- Holds the screw that tensions a ribbed drive belt by pushing a bearing housing along slots in a 5 mm steel plate.
- Datum: the plate's face and the housing's axis, which is square to the plate.
- The M6 x 50 screw runs parallel to the plate, 10.5 mm off its face, and presses on the housing, 40 mm in diameter.
- The housing moves 4 mm toward the lug and 10 mm away from it. Its flange, 78 mm across and 6 mm thick, slides on the plate.
- A lock nut 5.2 mm high goes on the screw, on the side away from the housing.
- Screw force: up to about 650 N.
- Room: a turning pulley passes 22.5 mm off the plate.
- Dry, inside a closed housing. One per machine, 200 a year.

The lug is a small tab standing on the plate, so it is laser-cut from 8 mm S235 and welded to the S235 plate. Its near face stands 45 mm from the housing's axis, so the flange still clears it by 2 mm at its nearest. That leaves 25 mm of screw between lug and housing, and 11.8 mm of thread behind the lock nut for the 10 mm of travel.

The M6 thread is tapped through the full 8 mm, more than one diameter, 10.5 mm above the foot. The foot is 20 mm wide: 650 N × 10.5 mm bends it with about 32 MPa.

The lug is 19 mm high, which leaves 3.5 mm to the pulley. The two free corners are rounded to 5 mm; the foot stays square for the weld. This is a 4 mm fillet along the far side and both ends only: on the near side it would fill the 2 mm that the flange needs. The screw's force loads its throat with about 66 MPa.

CAD program (CadQuery, mm):

```python
"""Tension lug. The plate's face is y = 0, and y points away from it; the near face is z = 0, and the housing's axis crosses z = -45.

PLATE_X and JACK_X place the plate's face and the screw across the machine; only their difference, the screw's height off the plate, counts here.
"""

import cadquery as cq

PLATE_X = 7.5
LUG = (20, 19, 8)
JACK_X = -3


lug = (
    cq.Workplane("XY")
    .box(*LUG, centered=(True, False, False))
    .edges("|Z and >Y")
    .fillet(5)
    .faces(">Z")
    .workplane(origin=(0, 0, 0))
    .moveTo(0, PLATE_X - JACK_X)
    .hole(6)
)

result = lug
```
